Each leg of a welded machine bed ends in a plate that passes its load to a levelling foot. The leg is a hollow section of 200 x 100 x 8, welded upright on the plate; taking the middle of its front face as datum, the foot's M20 stud stands 60 in front, where a spanner can turn it from above, and a lock nut 30 across flats sits on the plate. With a full sheet on the table and the machine rocking on half of its feet, one foot carries 10 kN; the bed is painted after welding, and 320 plates are needed a year.

The foot stands beside the leg, so the plate works as a short cantilever: 10 kN x 60 mm = 600 N m at the leg's front face. There it is 220 wide and 20 thick, which gives 41 MPa, well within S235. The 20 mm also give the M20 stud a thread as long as its diameter, so no nut has to be welded on.

The plate reaches 10 past the leg at the sides and the back, as a ledge for the fillet weld. In front it runs to 105, which leaves 45 beyond the stud's axis. The two front corners carry nothing and are cut off at 45 degrees.

A 24 mm hole under the leg's hollow vents it. The outline and both holes are laser cut in one go, and then the stud's hole is tapped.

The part in CadQuery (millimetres):

```python
"""Foot plate."""

import cadquery as cq

LEG = (200, 100, 8)
FOOT_PLATE_T = 20
FOOT_Y = -60

half = LEG[0] / 2 + 10
plate = (
    cq.Workplane("XY")
    .polyline([(-half, LEG[1] + 10), (-half, -55), (-60, -105), (60, -105), (half, -55), (half, LEG[1] + 10)])
    .close()
    .extrude(-FOOT_PLATE_T)
    .edges("|Z")
    .fillet(5)
    .faces(">Z")
    .workplane(origin=(0, 0, 0))
    .moveTo(0, FOOT_Y)
    .hole(20)
    .moveTo(0, LEG[1] / 2)
    .hole(24)  # vents the leg
)

result = plate
```
